Charcoal in an upright steel vessel cleans helium that rises through it. The bed needs a support below and a lid above, and both should be the same part.

- The vessel's bore is 102 mm.
- A straight pipe of 10 mm outside diameter runs down its axis. The lower piece is slid over the pipe's end when the bed is filled.
- Felt or a glass wool pad always lies between this part and the granules, and must be supported over its whole area.
- The bed weighs about 0.6 kg. The wool is packed down from 30 to 20 mm and keeps pressing on both pieces, which must stay where they are put.
- Gas flows at 0.45 l/s and should spread over the whole bed.
- Above the upper felt, only 4 mm is free below the edge of the gas outlet.
- 600 a year, two to each vessel.

The felt and wool hold back the granules, so this part only has to support them and let gas through everywhere. A flat perforated disc does that in both places. It is laser-cut from 2 mm DC01, which can be welded to the vessel's wall; the weld holds it against the packed wool. Above the upper felt, 2 mm of the free 4 remains below the outlet.

The disc is 101.8 mm across, 0.1 mm clear of the bore all round, which leaves little gap to weld. The middle hole is 10.5 mm, so the disc slides along the pipe.

There are 42 holes of 5 mm, on three circles of 16, 29 and 42 mm radius with 8, 14 and 20 holes. That spaces them about 13 mm apart everywhere, so the gas reaches the whole bed. They open 825 mm² together, and the gas passes at about 0.5 m/s (0.45 l/s / 825 mm²).

The part in FreeCAD (millimetres):

```python
"""Bed plate."""

import math

import FreeCAD as App
import Part
from FreeCAD import Vector

HIGH_TUBE = (10, 1, 25, 10)  # pipe on the vessel's axis: outside diameter first; the rest isn't used here
WELD_PLAY = 0.2
SLEEVE_GAP = 0.5
VESSEL_D = 110
VESSEL_T = 4
VESSEL_BORE = VESSEL_D - 2 * VESSEL_T
DISC_T = 2
PERFORATION = 5
BED_HOLES = ((16, 8), (29, 14), (42, 20))  # radius, count

plate = Part.makeCylinder((VESSEL_BORE - WELD_PLAY) / 2, DISC_T)
holes = [Part.makeCylinder((HIGH_TUBE[0] + SLEEVE_GAP) / 2, DISC_T)]
for radius, count in BED_HOLES:
    for i in range(count):
        angle = 2 * math.pi * i / count
        center = Vector(radius * math.cos(angle), radius * math.sin(angle), 0)
        holes.append(Part.makeCylinder(PERFORATION / 2, DISC_T, center))

result = plate.cut(holes)
Part.show(result)
```
